Oil that drains from a vacuum pump's exhaust filters must be sucked back into the pump stage. Design the line between them.

Datum: the floor below the shaft, in the plane of the casing's front. x runs back toward the motor, y toward the tank, z up; all in mm.

- Start: fitting on the tank, tube stop at (-11, 223, 102), open downward.
- End: fitting under the stage, tube stop at (80, 14, 36), open toward +y.
- Both fittings have cutting rings and nuts for 6 mm tube.
- The casing's front, at x = 0, has a notch at y above 78, z below 42.
- The fan guard, at x = 67, has one at y above 76, z below 43. Its floor is at z = 25.5.
- The tank's front is at x = -4, its side at y = 93.

The oil reaches 105 °C. The stage draws it through a 1 mm jet, so the line is under vacuum. Yearly need: 400.

Both ends and both notches are given, so the route is the main choice. I run the tube down the tank's front, across at z = 36, back through the two notches at y = 83, and across again to the stage. That takes three right-angle bends. The tube passes 4 mm from the tank's front, 7 mm from its side and at least 2 mm from the notches' edges.

It is precision steel tube, 6 x 1 mm, bent and painted. Steel gives the cutting rings a firm wall to bite into. Vacuum hardly loads it: 0.1 MPa x 3 / 1 = 0.3 MPa. The 4 mm bore has 16 times the area of the 1 mm jet, so the jet sets the flow.

All bends have a 12 mm radius, two tube diameters, so one bending tool makes them. The end straights are 54 and 57 mm long, which leaves room to slide the nuts back.

The part in build123d (millimetres):

```python
"""Return line. Its origin is the tube stop at the tank, (-11, 223, 102) from the brief's datum; the axes are parallel to the brief's."""

from collections import namedtuple
from build123d import *

AXIS_Z = 135
STAGE_X = 156
TANK_X = -4
TANK_Y = 183
FOOT_H = 30
GASKET_T = 1
STAGE_L = 130
JET_Y = -66
GALLERY_Y = -31
OIL_FACE = -92
OIL_Z = 11
TANK_L = 338
FRAME_T = 20
WELL_Z = 80
SPIN_ON_AT = (-33, 49)
FEED_FACE = -94
RETURN_D, TUBE_WALL, TUBE_BEND, BANJO_H, TUBE_STOP, RETURN_Y = 6, 1, 2, 12, 14, 83  # tubes bend at 2 diameters
X, Y, Z = Vector(1, 0, 0), Vector(0, 1, 0), Vector(0, 0, 1)
BOTH = (-1, 1)
Holes = namedtuple("Holes", "at out drill depth thread pitch tapped", defaults=(0, 0, 0))
OILWAY = {s: Holes([(0, OIL_FACE, s * OIL_Z)], -Y, 9, end - OIL_FACE, 10, 1, 12) for s, end in ((-1, JET_Y + 4), (1, GALLERY_Y + 4))}
RETURN_PORT = Holes([(0, 40, WELL_Z + 6)], -X, 9, FRAME_T + 2, 10, 1, 12)
FEED_PORT = Holes([(FEED_FACE, SPIN_ON_AT[1], OIL_Z)], -X, 9, 59, 10, 1, 12)


def seats(holes, lift=0):
    return [Plane(Vector(p) + holes.out * lift, z_dir=holes.out).location for p in holes.at]


def on_axis(x):
    return Plane((x, 0, AXIS_Z), x_dir=Y, z_dir=X).location


def port(frame, holes, toward):
    seat = frame * seats(holes)[0]
    return Plane(seat.position, x_dir=toward, z_dir=seat.z_axis.direction).location


def point(frame, *at):
    return (frame * Pos(*at)).position


PLATES = {s: on_axis(STAGE_X + s * STAGE_L / 2) for s in BOTH}
TANK = Pos(TANK_X, TANK_Y, FOOT_H)
SERVICE = TANK * Plane.YZ.offset(TANK_L + GASKET_T).location
BANJOS = [port(TANK, RETURN_PORT, -Z), port(PLATES[-1], OILWAY[-1], Y), port(SERVICE, FEED_PORT, -X), port(PLATES[1], OILWAY[1], X)]
WELL, FAN_JET, SUMP, DRIVE_JET = [point(b, TUBE_STOP, 0, 1 + BANJO_H / 2) for b in BANJOS]
RETURN_PATH = [WELL, Vector(WELL.X, WELL.Y, FAN_JET.Z), Vector(WELL.X, RETURN_Y, FAN_JET.Z), Vector(FAN_JET.X, RETURN_Y, FAN_JET.Z), FAN_JET]
corners = RETURN_PATH
d = RETURN_D

with BuildPart() as tube:
    with BuildLine() as path:
        FilletPolyline(*[p - corners[0] for p in corners], radius=TUBE_BEND * d)
    with BuildSketch(Plane((0, 0, 0), z_dir=corners[1] - corners[0])):
        Circle(d / 2)
        Circle(d / 2 - TUBE_WALL, mode=Mode.SUBTRACT)
    sweep(path=path.line)

result = tube.part
```
